The lifting arm of a litter boat swings through 100 degrees on two stainless shafts of 29.95 mm, cranked by hand a few times a day in salt spray, with no greasing. Each shaft turns in an 8 mm aluminium plate that has a 36 mm bored seat and carries up to 1.2 kN. The plates are welded, so one may stand 1 degree askew. The gap between the plate and the arm's end is 11 mm nominally but may be 3 mm more or less. Shim washers of 30 × 42 mm, in packs up to 6 mm thick, are available to fill it, and 0.5 mm of end play should remain. Supply 50 bearings a year.

Slow swinging without grease in salt spray suits plain acetal, which neither rusts nor needs oil. The bush is turned from bar.

The body is 36.1 mm across, a light press in the 36 mm seat, and as long as the plate is thick. The load presses on 30 × 8 mm with 5 MPa.

The bore is 30.4 mm and closes by about 0.1 mm when pressed in, which leaves 0.35 mm on the shaft. A plate 1 degree askew uses 0.27 mm over the bush's 15.5 mm length, so the shaft still turns freely. Beyond a length of about 20 mm it would bind.

The flange is 42 mm across, like the shims, and 7.5 mm thick. With a 3 mm shim pack and 0.5 mm of play it fills the nominal 11 mm. Packs from 0 to 6 mm then cover the whole scatter. The flange is trapped between plate and arm, so the bush can't creep out.

The part in FreeCAD (millimetres):

```python
"""Pivot bush."""

import FreeCAD as App
import Part
from FreeCAD import Vector

PLATE = 8
BUSH_PRESS = 0.1
SIDE_GAP, SHIM, END_PLAY = 11, 3, 0.5  # shim packs, picked from 0 to 6 thick, take up the scatter of the weldments
PIVOT_D = 30
PIVOT_SEAT = 36
PIVOT_BUSH = (PIVOT_D + 0.4, PIVOT_SEAT + BUSH_PRESS, PLATE, 42, SIDE_GAP - SHIM - END_PLAY)  # short and easy: it runs with its lug 1 degree askew


def disc(d, z0, z1):
    return Part.makeCylinder(d / 2, z1 - z0, Vector(0, 0, z0))


def flanged_bush(bore, outside, length, flange_d, flange_t):
    """The flange stands on Z = 0, the body goes down."""
    body = disc(outside, -length, 0)
    bottom = [e for e in body.Edges if abs(e.CenterOfMass.z + length) < 0.01]
    body = body.makeChamfer(0.5, bottom)
    part = body.fuse(disc(flange_d, 0, flange_t)).removeSplitter()
    return part.cut(disc(bore, -length, flange_t))


result = flanged_bush(*PIVOT_BUSH)
Part.show(result)
```
